This live part joins a feed cable to one blade of a 200 A fuse. Origin on its plastic seat: x across, y toward the cable from the part's mid-length, z up (mm).

- Blade 4.76 thick, 28.6 wide: flat side against x −3, lower edge stopped at z 11.5; pushed in from above with 200 N.
- A spring clip's root bears on a side face at x −7.9, below the blade. Its feet, ending at x 8.5, are clamped up against z 2.8 by two M5 screws at x 0.5, y ±8, reaching 8.5 in.
- The seat has a pocket at x 19: 10.2 × 29, 12 deep, 2° draft. Two M5 screws at y ±8 come through its floor, reaching 9 in.
- Cable: 6 AWG to 250 kcmil (14.6 bare, 20.3 insulated), passing over a lip 5 high. Clamp screw 5/8-18 × 21 from above, 42 N·m.
- Room: y −18 to 16.5, x to 28.8.
- 60,000 a year.

Every long feature runs along y, so one extruded section provides the contact plate, blade ledge, cable lug and keel. It is 6061-T6, sawn to 32 mm, drilled, tapped and tinned.

The plate is 6 mm thick: 200 A / (6 × 32) = 1.04 A/mm². Its top slopes back 1.5 mm over 5.5 mm to lead the blade in. The ledge falls 1 mm toward the plate, so the blade's corner misses the fillet. The keel's ends are milled to 26 mm to enter the pocket, and its flanks resist the wrench.

The cable bore is 15.5 mm, centred at z 16 so that the insulation clears the lip, and blind at 27.5 mm as a stop. The screw's hole ends flat at z 9.1, leaving 4 mm² below a shut screw, less than 6 AWG's 13.3 mm².

At 42 N·m the screw pulls 42 / (0.2 × 0.0159) = 13.2 kN. Driven fully down, it has about 5.4 mm of full thread over the bore. With half of that cylinder's area in shear, the stress is roughly 97 MPa, against a yield near 160.

CAD program (CadQuery, mm):

```python
"""Line terminal."""

from math import radians, tan
import cadquery as cq

INCH = 25.4
TERMINAL_L = 32
PLATE_T, PLATE_H, LEAD_W, LEAD_H = 6, 42, 1.5, 5.5  # the lead-in's length
LUG_X, LUG_H, LUG_R, SECTION_R = 28, 32, 1.5, 0.5
LEDGE_W, LEDGE_Z, LEDGE_FALL = 4.9, 11.5, 1  # stops the blade and the empty clip; it falls toward the plate to clear the blade's corner
KEEL_X, KEEL_W, KEEL_L, KEEL_H, KEEL_R = 19, 10, 26, 12, 1  # passes the wrench's torque to a pocket in the seat
KEEL_TAPER = 2
LINE_X = 11.5
LINE_D = 5 / 8 * INCH
LINE_BORE, LINE_BORE_Z, LINE_BORE_DEPTH = 15.5, 16, 27.5  # UL 486 port for 6 AWG to 250 kcmil, blind as a wire stop
LINE_TAP_DRILL, LINE_THREAD_DEPTH, LINE_DRILL_DEPTH = 14.5, 20.7, 22.9  # flat-bottomed, so that the screw closes on 6 AWG
FIX_D = 5
FIX_SPACING = 16
FIX_TAP_DRILL, FIX_THREAD_DEPTH, FIX_DRILL_DEPTH = 4.2, 10.3, 11.6
POINT, FLAT, MOUTH = 140, 180, 0.2  # drill points, and chamfer at a hole's mouth
JAW_T = 1
SPRING_T = 1.3
JAW_R = 3
CLIP_X, FOOT_X, FOOT_GAP = 0.5, 8.5, 0.5  # clip screws, end of the feet, and their clearance from seat and lug
FOOT_Z = FOOT_GAP + SPRING_T
REBATE_Z = FOOT_Z + JAW_T
PLATE_FACE = -PLATE_T / 2
JAW_X = PLATE_FACE - LEDGE_W
CLIP_AT, FIX_AT = [[(x, -FIX_SPACING / 2), (x, FIX_SPACING / 2)] for x in (CLIP_X, KEEL_X)]
ENDS = (1, -1)


def terminal_section():
    """The terminal's extrusion, from corners (x, z, radius)."""
    near, far, taper, r = KEEL_X - KEEL_W / 2, KEEL_X + KEEL_W / 2, KEEL_H * tan(radians(KEEL_TAPER)), SECTION_R
    rebate = [(JAW_X, REBATE_Z, JAW_R + r), (FOOT_X + FOOT_GAP, REBATE_Z, r), (FOOT_X + FOOT_GAP, 0, r)]
    keel = [(near, 0, r), (near + taper, -KEEL_H, KEEL_R), (far - taper, -KEEL_H, KEEL_R), (far, 0, r)]
    lug = [(LUG_X, 0, r), (LUG_X, LUG_H, LUG_R), (PLATE_T / 2, LUG_H, r)]
    plate = [(PLATE_T / 2, PLATE_H, r), (PLATE_FACE + LEAD_W, PLATE_H, r), (PLATE_FACE, PLATE_H - LEAD_H, LUG_R)]
    corners = [*rebate, *keel, *lug, *plate, (PLATE_FACE, LEDGE_Z - LEDGE_FALL, r), (JAW_X, LEDGE_Z, r)]
    section = cq.Workplane("XZ").polyline([c[:2] for c in corners]).close().extrude(TERMINAL_L / 2, both=True)
    for x, z, radius in corners:
        section = section.edges(cq.selectors.NearestToPointSelector((x, 0, z))).fillet(radius)
    return section


def make_hole(*steps, mouth=0, point=POINT):
    """A drilled hole from z = 0 downward: steps of (diameter, depth), a drill's point, and a 90 degree mouth of that diameter."""
    cone = 1 / tan(radians(point / 2))
    first = steps[0][0]
    outline = [(0, 0), (mouth / 2, 0), (first / 2, (first - mouth) / 2)] if mouth else [(0, 0), (first / 2, 0)]
    for (d, depth), (inner, _) in zip(steps, [*steps[1:], (0, 0)]):
        outline += [(d / 2, -depth), (inner / 2, -depth - (d - inner) / 2 * cone)]
    return cq.Workplane("XZ").polyline(outline).close().revolve(360, (0, 0, 0), (0, 1, 0))


def make_terminal_blank():
    keel_ends = (
        cq.Workplane("XY")
        .pushPoints([(KEEL_X, e * TERMINAL_L / 2) for e in ENDS])
        .rect(2 * KEEL_W, TERMINAL_L - KEEL_L)
        .extrude(-2 * KEEL_H)
    )
    blank = terminal_section().cut(keel_ends)
    hole = make_hole((FIX_D, FIX_THREAD_DEPTH), (FIX_TAP_DRILL, FIX_DRILL_DEPTH), mouth=FIX_D + 2 * MOUTH)
    hole = hole.rotate((0, 0, 0), (1, 0, 0), 180)
    for at, z in ((CLIP_AT, REBATE_Z), (FIX_AT, -KEEL_H)):
        for x, y in at:
            blank = blank.cut(hole.translate((x, y, z)))
    return blank


line_bore = (
    make_hole((LINE_BORE, LINE_BORE_DEPTH), mouth=LINE_BORE + 2 * MOUTH)
    .rotate((0, 0, 0), (1, 0, 0), -90)
    .translate((LINE_X, TERMINAL_L / 2, LINE_BORE_Z))
)
line_thread = make_hole(
    (LINE_D, LINE_THREAD_DEPTH), (LINE_TAP_DRILL, LINE_DRILL_DEPTH), point=FLAT
).translate((LINE_X, 0, LUG_H))

result = make_terminal_blank().cut(line_bore).cut(line_thread)
```
